Requirements for the pole of a DC contactor magnet, which spreads the core's flux toward a hinged armature and stops it when closed. All positions are from the core's axis.

- The core is 50 mm in diameter and has an M10 thread in its end. A 0.2 mm brass shim lies between core and pole.
- The armature's flat face is 86 mm wide. It hinges 84 mm from the axis, opens 15° and lands flat on the pole, a million times in its life.
- The frame's web, 70 mm from the axis, carries the returning flux through 1,300 mm² of steel.
- The 8 kg coil rests on the pole's back through a washer of 51 mm bore and 80 mm outside diameter. It must stay held in a 5 g knock, 390 N.
- Yearly need: 1,000.

With the armature open, the gap at the axis is 84 × tan 15° = 22.5 mm, and the pull is weakest there. A face wider than the core helps the flux across. I use a laser-cut disc of S235, tumbled and zinc-plated.

- **Diameter, 80 mm:** its area is 5,027 mm², against the core's 1,963 mm². It stays 3 mm inside each edge of the armature and supports the coil's washer out to its rim.
- **Thickness, 8 mm:** about 60% of the flux enters the overhanging rim, through π × 50 × 8 = 1,257 mm². The frame passes all of it through 1,300 mm², so the disc is the less loaded of the two.
- **Screw:** a central countersink, 6.2 mm deep, leaves 1.8 mm of straight hole. A 6 mm disc would be cut right through. The head sits 0.5 mm below the face, so the armature lands on the disc and not on the screw.

The model, in FreeCAD:

```python
"""Pole face."""

import FreeCAD as App
import Part
from FreeCAD import Vector

CLEAR = {3: 3.4, 5: 5.5, 6: 6.6, 8: 9, 10: 11, 16: 17.5}  # ISO 273 clearance holes
SUNK = 2.24  # ISO 10642 head, in diameters
POLE_D, POLE_T, POLE_SINK = 80, 8, 0.5  # pulls 3.8 Nm open and 22 Nm at contact touch, with 88 V on a hot coil

DOWN = Vector(0, 0, -1)

disc = Part.makeCylinder(POLE_D / 2, POLE_T, Vector(0, 0, -POLE_T))
hole = Part.makeCylinder(CLEAR[10] / 2, POLE_T + 2, Vector(0, 0, 1), DOWN)
sink_r = 10 * SUNK / 2 + POLE_SINK
sink = Part.makeCone(sink_r, 0, sink_r, Vector(0, 0, 0), DOWN)  # 90 degrees: as deep as its radius
disc = disc.cut(hole).cut(sink)

result = disc
Part.show(result)
```
